A robot's wheel has a rim in two halves, so that its 4.10/3.50-4 tyre goes on without levers; this is the half on the robot's side. Measure from the wheel's middle plane, where the halves meet. The tyre's bead needs a seat 101.6 mm in diameter and a flange that stops it 32 mm out. Four M6 bolts on a 76 mm circle, at 45° and every 90° on, hold the halves together against 2 bar. The hub has a 30 mm pilot, a 60 mm flange and four M5 threads on a 50 mm circle, starting at 0°. Each wheel carries 120 N and up to 15 Nm, on wet pavement. Forty a year are built.

Air pressure, not the robot's weight, loads this part: 2 bar tries to dish the flat disc between the bolts and the bead. I estimate 280 MPa in 1.5 mm sheet, which rules out S235, so the rim is S355 and a sample must still be tested under pressure.

A round dish at this volume is spun over a former; press tools would never pay. The sheet keeps one thickness, with 3.5 mm inside bends that suit spinning. The disc turns into a 101.6 mm cylinder for the bead, then into a flange that curls outward at 45° to 126 mm, so that no raw edge meets the tyre.

A 30.5 mm hole in the middle fits over the hub's pilot. The bolt holes are drilled in a jig, four of 6.6 and four of 5.5 mm. Setting the two circles 45° apart leaves the most metal between them. Tumbling and powder coating finish it.

CAD program (build123d, mm):

```python
"""Inner rim."""

import math
from build123d import *

CLEAR = {3: 3.4, 4: 4.5, 5: 5.5, 6: 6.6}
CUT_PLAY = 0.5  # of a pilot in a cut hole
BEAD_D, RIM_D, RIM_T, RIM_DEPTH, RIM_BEND = 101.6, 126, 1.5, 32, 3.5
RIM_PCD, HUB_PCD = 76, 50  # the outer bolts hold the halves together against the air; the inner screws hold the wheel on its hub
HUB_D = 30
Z = Vector(0, 0, 1)
CUT = Mode.SUBTRACT


def polar(radius, angle):
    return radius * math.cos(math.radians(angle)), radius * math.sin(math.radians(angle))


def outline(points, plane=Plane.XY):
    """A sketch through points; a third number rounds that corner."""
    with BuildSketch(plane) as sketch:
        Polygon(*[p[:2] for p in points], align=None)
        for x, y, radius in (p for p in points if len(p) == 3):
            fillet(sketch.vertices().sort_by_distance((x, y, 0))[0], radius)
    return sketch.sketch


def folded(middle, thickness, plane=Plane.XY, radius=None):
    """The section of a sheet that is folded along the middle line given."""
    radius = radius or thickness
    ways = [(Vector(b) - Vector(a)).normalized() for a, b in zip(middle, middle[1:])]
    sides = []
    for side in (1, -1):
        points = []
        for point, before, after in zip(middle, [ways[0], *ways], [*ways, ways[-1]]):
            at = Vector(point) + Z.cross(before + after) * (side * thickness / 2 / (1 + before.dot(after)))
            turn = before.cross(after).Z * side
            points.append((at.X, at.Y, radius + thickness * (turn < 0)) if abs(turn) > 1e-6 else (at.X, at.Y))
        sides += points[::side]
    return outline(sides, plane)


def boss(d, start, end, at=((0, 0),), plane=Plane.XY, mode=Mode.ADD):
    """Cylinders square to the plane."""
    with Locations(*[plane.location * Pos(x, y, (start + end) / 2) for x, y in at]):
        Cylinder(d / 2, abs(end - start), mode=mode)


def holes(d, start, end, at=((0, 0),), plane=Plane.XY):
    boss(d, start, end, at, plane, CUT)


RIM_BOLTS = [polar(RIM_PCD / 2, angle) for angle in (45, 135, 225, 315)]
HUB_SCREWS = [polar(HUB_PCD / 2, angle) for angle in (0, 90, 180, 270)]
RIM_LINE = [((HUB_D + CUT_PLAY) / 2, RIM_T / 2), ((BEAD_D - RIM_T) / 2, RIM_T / 2), ((BEAD_D - RIM_T) / 2, RIM_DEPTH), (RIM_D / 2 - 4.5, RIM_DEPTH + 1), (RIM_D / 2 - 0.5, RIM_DEPTH + 5)]

with BuildPart() as rim:
    revolve(folded(RIM_LINE, RIM_T, Plane.XZ, RIM_BEND), Axis.Z)
    holes(CLEAR[6], 0, RIM_T, RIM_BOLTS)
    holes(CLEAR[5], 0, RIM_T, HUB_SCREWS)

result = rim.part
```
